Above the flight boards of a small quadcopter, a roof ties three posts together and carries the antenna holder and the rear bracket of the camera's guard. Dimensions are in mm, x aft from the craft's centre.

- Posts, M3: (-3.5, ±10) and (45.5, 0). The guard's bracket sits on the front two and covers the roof back to x 7.
- The antenna holder shares the tail post's screw and has two more M3 holes at (16.5, ±10).
- An SMA connector, 6.5 clearance, passes through at (24, 0).
- Receiver wires rise at (29.2, ±7.7), 2.5 across; leave them free.
- Leads from the boards need a way up near the front.
- The camera swings ahead of x -7; keep out.
- The post screws are 10 long and need 5 of thread, under brackets up to 2.6 thick.
- Low mass, no tooling, 100 a year.

All the fixings lie in one plane, and the posts set the height, so this is a flat sheet. I drill and rout it from glass-cloth phenolic in one set-up, with no tooling.

At 1.5 mm thick, under a 2.6 mm bracket, a 10 mm screw still has 5.9 mm left for the post.

The outline follows the holes: four round lobes of 3.4 mm radius at the corners of a 20 mm square, then a taper to a tail 7.6 mm wide. That narrow tail leaves the receiver wires open on both sides. The front edge stops at x -6.9, short of the camera's space.

A 14 x 10 mm window lies behind the front posts; the guard's bracket leaves its rear half open for the leads. A slot of 11 x 3 mm lightens the tail. The 6.5 mm hole at x 24 passes the antenna connector.

The part in FreeCAD (millimetres):

```python
"""Top plate."""

import math

import FreeCAD as App
import Part
from FreeCAD import Vector

M3_CLEAR = 3.2
TAIL_X = 45.5
TAIL_R = 3.8
STACK = 20  # standard 20 x 20 flight board pattern
STACK_M3_X = 6.5  # the same square for M3: the posts take its front holes, the rear two match the antenna holder's
POST_X, POST_Y = STACK_M3_X - STACK / 2, STACK / 2
LUG_X = STACK_M3_X + STACK / 2
TOP_T, TOP_LOBE_R = 1.5, 3.4
TOP_WAIST_X = 30  # where the taper meets the tail
TOP_WINDOW_X, TOP_WINDOW = 7, (14, 10)  # for the leads of the pilot's boards
TOP_SLOT_X, TOP_SLOT = 35, (11, 3)  # lightens the tail, under the holder's tab
CUP_X = 24
SMA_HOLE = 6.5  # passes an SMA antenna connector
WAIST_R = 8
LOBE_FILLET = 2


def line(a, b):
    return Part.LineSegment(a, b).toShape()


def arc(a, b, c):
    return Part.Arc(a, b, c).toShape()


def lobe_fillet(lobe, along, out):
    """The fillet from a lobe to the edge that leaves its centre: its arc, its end on the lobe, its end on the edge."""
    reach = math.sqrt((TOP_LOBE_R + LOBE_FILLET) ** 2 - LOBE_FILLET ** 2)
    on_edge = lobe + along * reach
    centre = on_edge + out * LOBE_FILLET
    on_lobe = lobe + (centre - lobe) * (TOP_LOBE_R / (TOP_LOBE_R + LOBE_FILLET))
    middle = centre + ((on_edge + on_lobe) * 0.5 - centre).normalize() * LOBE_FILLET
    return arc(on_lobe, middle, on_edge), on_lobe, on_edge


halves = []  # each from the left end to the tail
left_ends = []
for side in (1, -1):
    post = Vector(POST_X, side * POST_Y, 0)
    lug = Vector(LUG_X, side * POST_Y, 0)
    waist = Vector(TOP_WAIST_X, side * TAIL_R, 0)
    tail = Vector(TAIL_X, side * TAIL_R, 0)
    forward, out = Vector(1, 0, 0), Vector(0, side, 0)
    taper = (waist - lug).normalize()
    taper_out = Vector(-side * taper.y, side * taper.x, 0)

    f1, post_a, left_end = lobe_fillet(post, out * -1, forward * -1)
    f2, post_b, top_a = lobe_fillet(post, forward, out)
    f3, lug_a, top_b = lobe_fillet(lug, forward * -1, out)
    f4, lug_b, taper_a = lobe_fillet(lug, taper, taper_out)

    # the rounded corner where the taper meets the tail
    setback = WAIST_R * math.tan(taper.getAngle(forward) / 2)
    taper_b = waist - taper * setback
    tail_a = waist + forward * setback
    centre = tail_a + out * WAIST_R
    waist_mid = centre + (waist - centre).normalize() * WAIST_R

    halves.append([
        f1,
        arc(post_a, post - forward * TOP_LOBE_R, post_b),
        f2,
        line(top_a, top_b),
        f3,
        arc(lug_a, lug + out * TOP_LOBE_R, lug_b),
        f4,
        line(taper_a, taper_b),
        arc(taper_b, waist_mid, tail_a),
        line(tail_a, tail),
    ])
    left_ends.append(left_end)

upper, lower = halves
tail_end = arc(Vector(TAIL_X, TAIL_R, 0), Vector(TAIL_X + TAIL_R, 0, 0), Vector(TAIL_X, -TAIL_R, 0))
outline = Part.Wire(upper + [tail_end] + lower[::-1] + [line(left_ends[1], left_ends[0])])
plate = Part.Face(outline).extrude(Vector(0, 0, TOP_T))

length, width = TOP_WINDOW
window = Part.makeBox(length, width, TOP_T, Vector(TOP_WINDOW_X - length / 2, -width / 2, 0))
window = window.makeFillet(2, [e for e in window.Edges if e.BoundBox.ZLength > TOP_T / 2])

length, width = TOP_SLOT
r = width / 2
x1, x2 = TOP_SLOT_X - length / 2 + r, TOP_SLOT_X + length / 2 - r
slot = Part.Face(Part.Wire([
    line(Vector(x1, -r, 0), Vector(x2, -r, 0)),
    arc(Vector(x2, -r, 0), Vector(x2 + r, 0, 0), Vector(x2, r, 0)),
    line(Vector(x2, r, 0), Vector(x1, r, 0)),
    arc(Vector(x1, r, 0), Vector(x1 - r, 0, 0), Vector(x1, -r, 0)),
])).extrude(Vector(0, 0, TOP_T))

cuts = [window, slot]
for x in (POST_X, LUG_X):
    for y in (POST_Y, -POST_Y):
        cuts.append(Part.makeCylinder(M3_CLEAR / 2, TOP_T, Vector(x, y, 0)))
cuts.append(Part.makeCylinder(M3_CLEAR / 2, TOP_T, Vector(TAIL_X, 0, 0)))
cuts.append(Part.makeCylinder(SMA_HOLE / 2, TOP_T, Vector(CUP_X, 0, 0)))

result = plate.cut(cuts)
Part.show(result)
```
